Four of these per wheel hold a steel bridge plate above a steel pad. The bridge carries the steering gearbox, whose pinion meshes with a gear on the kingpin. So the posts decide whether the gears keep their centre distance.

The kingpin's axis on the pad's top face is the datum. The posts stand at (70, ±60) and (-135, ±50). The pad is 12 mm thick. The bridge is 8 mm thick, and its underside is 94 mm above the pad. Both have bored 14 mm holes at those places, open from the far side. The kingpin gear is 148 mm across its tips and turns between the posts.

At peak steering torque the worst post sees 0.9 kN sideways. It's a dry place inside the body. The bridge must come off and go back without setting the gears again. We need 480 a year.

Location comes from the ends. Each has a 13.98 mm spigot for the 14 mm bores, so the bridge returns to the same place every time and the screws only clamp. The spigots are 7 mm long, less than the 8 mm bridge, so a washer pulls on the plate and not on the post.

The shoulders are 94 mm apart and set the bridge's height. Both ends are tapped M8, 20 mm deep.

The body is 22 mm in diameter. The nearest posts are 92 mm from the kingpin, so they clear the gear's tips by 7 mm. With both ends held, 0.9 kN bends a post with 900 × 94 / 2 = 42 N m, which is about 41 MPa at the tapped section. Aluminium 6061 carries that, and at 480 a year it turns quickly from drawn bar. It is left bare, which keeps the spigots' fit.

The part in CadQuery (millimetres):

```python
"""Bridge post, drawn about its own axis and not the kingpin's. z = 0 is the pad's top face; FLOOR_Z (the pad's underside) and BRIDGE_Z (the bridge's) are heights over the road."""

import cadquery as cq

FLOOR_Z = 590
PAD_T = 12
BRIDGE_Z = 696
BRIDGE_POST_D, POST_SPIGOT, POST_SPIGOT_L, POST_THREAD = 22, 14, 7, 20  # the posts' spigots fix the gears' centre distance
PITCH = {3: 0.5, 4: 0.7, 5: 0.8, 6: 1, 8: 1.25, 10: 1.5, 12: 1.75, 16: 2}


def tapped(body, face, d, depth):
    """Blind threads, drilled three pitches deeper."""
    body = body.faces(face).workplane(origin=(0, 0, 0)).hole(d, depth)
    return body.faces(face).workplane(origin=(0, 0, 0)).hole(round(d - PITCH[d], 1), depth + 3 * PITCH[d])


def turned(profile):
    """Revolves (diameter, z) corners about z."""
    return cq.Workplane("XZ").polyline([(d / 2, z) for d, z in profile]).close().revolve(360, (0, 0, 0), (0, 1, 0))


length, spigot = BRIDGE_Z - FLOOR_Z - PAD_T, POST_SPIGOT - 0.02
end = [(0, -POST_SPIGOT_L), (spigot - 1, -POST_SPIGOT_L), (spigot, 0.5 - POST_SPIGOT_L), (spigot, 0), (BRIDGE_POST_D - 0.6, 0), (BRIDGE_POST_D, 0.3)]
pillar = turned(end + [(d, length - z) for d, z in reversed(end)])
for face in (">Z", "<Z"):
    pillar = tapped(pillar, face, 8, POST_THREAD)

result = pillar
```
